When a printer's head comes down, this lug on the back of its lift slide lands on a stop bar, 164 × 36 mm, that holds two shock absorbers and a sensor. Taking x from the column's middle, depth from the slide's back and height from the landing plane, the slide has 9 mm holes at x ±22, height 12.5; at depth 26 lie the bar's middle, the absorbers (x ±46), a 12 mm sensor for any metal (x −70, 2 mm below the plane), a fixed 17 mm screw shank (x 0) and a fixed 12 mm rod (x 70), along both of which the lug travels 120 mm. Bush units begin at x ±122, and with the head up the column's cap is 31 mm above the lug's landing face; the landing averages 830 N, and 60 lugs are needed yearly.

One block has to meet both absorbers, show metal to the sensor and let screw and rod pass. That sets its length: the rod's hole ends at x 77, and 82 mm to each side leaves 5 mm of edge beside it. A depth of 46 mm reaches past the bar, which ends at 44 mm.

The bushes alone should guide the head. M8 screws in the slide's 9 mm holes let the lug sit 0.5 mm off, and the usual 17.5 mm clearance hole for M16 would leave only 0.25 mm round the screw's 17 mm shank, so the lug could rub on it. The screw's hole is therefore 19 mm and the rod's 14 mm, which gives both 1 mm all round.

The height is 25 mm, which stays 6 mm under the cap with the head up. It puts the two M8 threads 12.5 mm below the upper edge, about which the landing tries to tip the lug: 830 N × 26 mm / 12.5 mm = 1.7 kN, or 0.9 kN a screw. The threads are 22 mm deep.

Milled 6061 plate is ample, since bending at the slide is only 830 × 26 / (164 × 25² / 6) = 1.3 MPa, and it keeps the falling head light.

The model, in OpenSCAD:

```openscad
// Stop lug.

$fn = 96;

BOTH = [-1, 1];
PITCH = 1.25;  // M8
HEIGHT_SCREW_D = 17;  // plain shank
LIFT_SHAFT_Y = 88;
SLIDE_Y1 = 62;
LIFT_LUG_T = 25;
LIFT_LUG_SCREWS = 44;
STOP_BAR_L = 164;
STOP_ROD_X = 70;
STOP_ROD_D = 12;
eps = 0.01;

// Through hole along Z.
module drill(d, centre) {
    translate([centre[0], centre[1], -eps])
        cylinder(d = d, h = LIFT_LUG_T + 2 * eps);
}

// Blind tapped hole along Y, drilled three pitches deeper than the thread.
module tap(depth, m) {
    rotate([-90, 0, 0])
        translate([0, 0, -eps]) {
            cylinder(d = m, h = depth + eps);
            cylinder(d = round((m - PITCH + 0.01) * 10) / 10, h = depth + 3 * PITCH + eps);
        }
}

module lift_lug(w, y, hole, r = 10) {
    difference() {
        linear_extrude(LIFT_LUG_T)
            hull() {
                translate([-w / 2, 0])
                    square([w, y + 20 - r]);
                for (s = BOTH)
                    translate([s * (w / 2 - r), y + 20 - r])
                        circle(r);
            }
        drill(hole, [0, y]);
        for (s = BOTH)
            translate([s * LIFT_LUG_SCREWS / 2, 0, LIFT_LUG_T / 2])
                tap(22, 8);
    }
}

difference() {
    lift_lug(STOP_BAR_L, LIFT_SHAFT_Y - SLIDE_Y1, HEIGHT_SCREW_D + 2);  // 1 mm all round, as at the rod
    drill(STOP_ROD_D + 2, [STOP_ROD_X, LIFT_SHAFT_Y - SLIDE_Y1]);
}
```
